- Turns the steered gearbox of a tow tractor, 90° each way.
- Heights are from the top face of the gearbox's lid. The lid has a centring bore 100 mm across and 3 deep.
- Above, at 26 mm, lies a slewing ring. Its inner ring, bore 115, turns with the gear and offers a flat seat out to 82.7 mm radius. Its outer ring stands still.
- Six M10 screws on a 69.5 mm radius pass from the slewing ring through the gear into the lid.
- The pinion has 18 teeth of module 3, from 5 to 25 mm up, with its axis 159 mm away.
- A fixed motor nose, 70 mm across, reaches down through the middle.
- Steering torque 300 N m, 450 at peak. The gear also passes on 4.8 kN of axle load.
- Greased, in dusty halls. 150 a year.

Centre distance and pinion call for 88 teeth. At 450 N m the tooth force is 3,410 N. On an 18 mm face the flank pressure is 190 × 2.5 × √(3,410 / (18 × 54) × 1.2) = 975 MPa. Soft C45 stands about 600, so the teeth are induction-hardened.

They run from 6 to 24 mm up, 2 mm below the slewing ring's fixed half. A land of 82 mm radius carries the axle load to the turning half alone.

A short pilot on each side, 99.9 and 115 mm across, centres lid, gear and slewing ring on one axis. The pilots are ground after hardening, which may move them. The 88 mm bore leaves 9 mm round the motor's nose.

The gear is a full ring, although little more than half would do, because that is how a turned blank comes off the hob.

The model, in CadQuery:

```python
"""Ring gear, about the steering axis. z runs up from the floor; the lid's top face lies at z = 298."""

import math
import cadquery as cq

CLEARANCE = {3: 3.4, 4: 4.5, 5: 5.5, 6: 6.6, 8: 9, 10: 11, 12: 13.5}  # ISO 273, medium
LEAD_IN = 0.5
SPIGOT_PLAY = 0.1


def cos(degrees):
    return math.cos(math.radians(degrees))


STEER_MODULE = 3
RING_TEETH = 88
STEER_BACKLASH = 0.2
CASE_Z = (236, 278)
LID_T = 20
LID_PILOT = (100, 3)
LID_TOP = CASE_Z[1] + LID_T
RING_TEETH_Z, RING_LAND_R, RING_BORE = (304, 322), 82, 88
SLEW, SLEW_Z = (115, 240, 28), 324
SLEW_INNER_SCREWS = (6, 69.5)  # count, radius


def half_tooth(module, teeth, radius, thickness):
    """Half the angle that a 20 degree involute tooth takes up at a radius, for its thickness on the pitch circle."""

    def involute(r):
        angle = math.acos(min(module * teeth / 2 * cos(20) / r, 1))
        return math.tan(angle) - angle

    return thickness / (module * teeth) + involute(module * teeth / 2) - involute(radius)


def toothed_rim(module, teeth, backlash, levels, inner_radius):
    """A spur gear's rim and teeth; a tooth stands on +x."""
    pitch = module * teeth / 2
    root, tip = pitch - 1.25 * module, pitch + module
    middle = 0.6 * root + 0.4 * tip

    def flank(r, k, s):
        turn = 2 * math.pi * k / teeth + s * half_tooth(module, teeth, r, math.pi * module / 2 - backlash)
        return r * math.cos(turn), r * math.sin(turn)

    rim = cq.Workplane("XY", origin=(0, 0, levels[0])).moveTo(*flank(root, 0, -1))
    for k in range(teeth):
        if k:
            rim = rim.lineTo(*flank(root, k, -1))
        rim = (
            rim.threePointArc(flank(middle, k, -1), flank(tip, k, -1))
            .threePointArc(flank(tip, k, 0), flank(tip, k, 1))
            .threePointArc(flank(middle, k, 1), flank(root, k, 1))
        )
    return rim.close().circle(inner_radius).extrude(levels[1] - levels[0])


RING_PILOT_D, RING_Z = (LID_PILOT[0] - SPIGOT_PLAY, SLEW[0] - 0.04), (LID_TOP - LID_PILOT[1] + 0.5, SLEW_Z + 6)  # in the lid, in the slewing ring

bore, (low, high), (lower, upper) = RING_BORE / 2, RING_Z, [d / 2 for d in RING_PILOT_D]

body = (
    cq.Workplane("XZ")
    .polyline([
        (bore, low), (lower, low), (lower, LID_TOP), (RING_LAND_R, LID_TOP),
        (RING_LAND_R, SLEW_Z), (upper, SLEW_Z), (upper, high), (bore, high),
    ])
    .close()
    .revolve(360, (0, 0, 0), (0, 1, 0))
)
body = body.faces("<Z").edges("%CIRCLE").chamfer(LEAD_IN)
body = body.faces(">Z").edges(cq.selectors.RadiusNthSelector(-1)).chamfer(1)
body = body.faces(">Z").edges(cq.selectors.RadiusNthSelector(0)).chamfer(LEAD_IN)

# the toothed rim reaches 10 into the land
rim = toothed_rim(STEER_MODULE, RING_TEETH, STEER_BACKLASH, RING_TEETH_Z, RING_LAND_R - 10)

screw_holes = (
    cq.Workplane("XY", origin=(0, 0, LID_TOP))
    .polarArray(SLEW_INNER_SCREWS[1], 0, 360, SLEW_INNER_SCREWS[0])
    .circle(CLEARANCE[10] / 2)
    .extrude(SLEW_Z - LID_TOP)
)

result = body.union(rim).cut(screw_holes)
```
